- Purpose: a recess for an emergency stop button in the side of a transfer cart, so that passing loads don't knock it while a hand still reaches it.
- Button: 40 mm mushroom head, its top 31 mm above the face it is mounted on; threaded barrel for a 22.5 mm hole, with the contact block behind.
- The mouth of the recess is joined to the back of a flange, 2 mm thick, with a 68 mm square opening. The head should end about level with the flange's outer face.
- The recess passes through an 80 mm square window in the cart's skirt.
- It is struck by hand. Dust and splash; the button seals itself.
- Yearly need: 240.

Fingers must fit round the head, and the head must not stand out. The cup is 70 mm square inside, which leaves 15 mm on each side of the 40 mm head. The flange's 68 mm opening narrows that to 14 mm, which is tight for a thick finger, but each corner takes one of 23 mm. The cup is 73 mm outside and passes the skirt's window with 3.5 mm to spare.

It is 30 mm deep with its 1.5 mm floor included, so the button sits 28.5 mm behind the flange's back. With a 31 mm button and a 2 mm flange, the head ends 0.5 mm proud.

DC01 folds sharply and welds well. The blank is laser-cut as a cross, and four walls are folded up with an inside radius of 1.5 mm; a drawn cup would need a press tool. Each wall is 67 mm wide, so the corners stay open. That keeps the folds from colliding and lets splash drain. The rims end just outside the flange's opening, where the weld is hidden.

DC01 rusts in splash, so cup and flange are painted once they are welded. The paint is the yellow of the cart's skirt. The blue of the cart's small fittings would be wrong here: the ground behind a red emergency stop button has to be yellow (ISO 13850). The flange shows round the head too, so its designer is asked to put it down for the same yellow.

CAD program (FreeCAD, mm):

```python
"""Stop cup. Four walls folded up from the floor, with a relief in each corner. Painted yellow, once it is welded to its flange."""

import FreeCAD as App
import Part
from FreeCAD import Vector

CUP, CUP_DEPTH, CUP_T, BUTTON_HOLE = 70, 30, 1.5, 22.5
X, Y, Z = Vector(1, 0, 0), Vector(0, 1, 0), Vector(0, 0, 1)


def bent_u(inside, height, thickness, radius, length):
    """A sheet bent to a U, standing on the origin and running along Y."""
    x_in = inside / 2
    x_out = x_in + thickness
    y = -length / 2
    section = Part.makePolygon([
        Vector(-x_out, y, height),
        Vector(-x_out, y, 0),
        Vector(x_out, y, 0),
        Vector(x_out, y, height),
        Vector(x_in, y, height),
        Vector(x_in, y, thickness),
        Vector(-x_in, y, thickness),
        Vector(-x_in, y, height),
        Vector(-x_out, y, height),
    ])
    sheet = Part.Face(section).extrude(Y * length)
    # the bends, outside and inside
    for z, r in ((0, radius + thickness), (thickness, radius)):
        edges = [e for e in sheet.Edges
                 if abs(e.CenterOfMass.y) < 1e-4 and abs(e.CenterOfMass.z - z) < 1e-4]
        sheet = sheet.makeFillet(r, edges)
    return sheet


walls = bent_u(CUP, CUP_DEPTH, CUP_T, CUP_T, CUP - 2 * CUP_T)
cup = walls.fuse(walls.rotated(Vector(0, 0, 0), Z, 90)).removeSplitter()
cup = cup.cut(Part.makeCylinder(BUTTON_HOLE / 2, 3 * CUP_T, Vector(0, 0, -CUP_T)))

result = cup
Part.show(result)
```
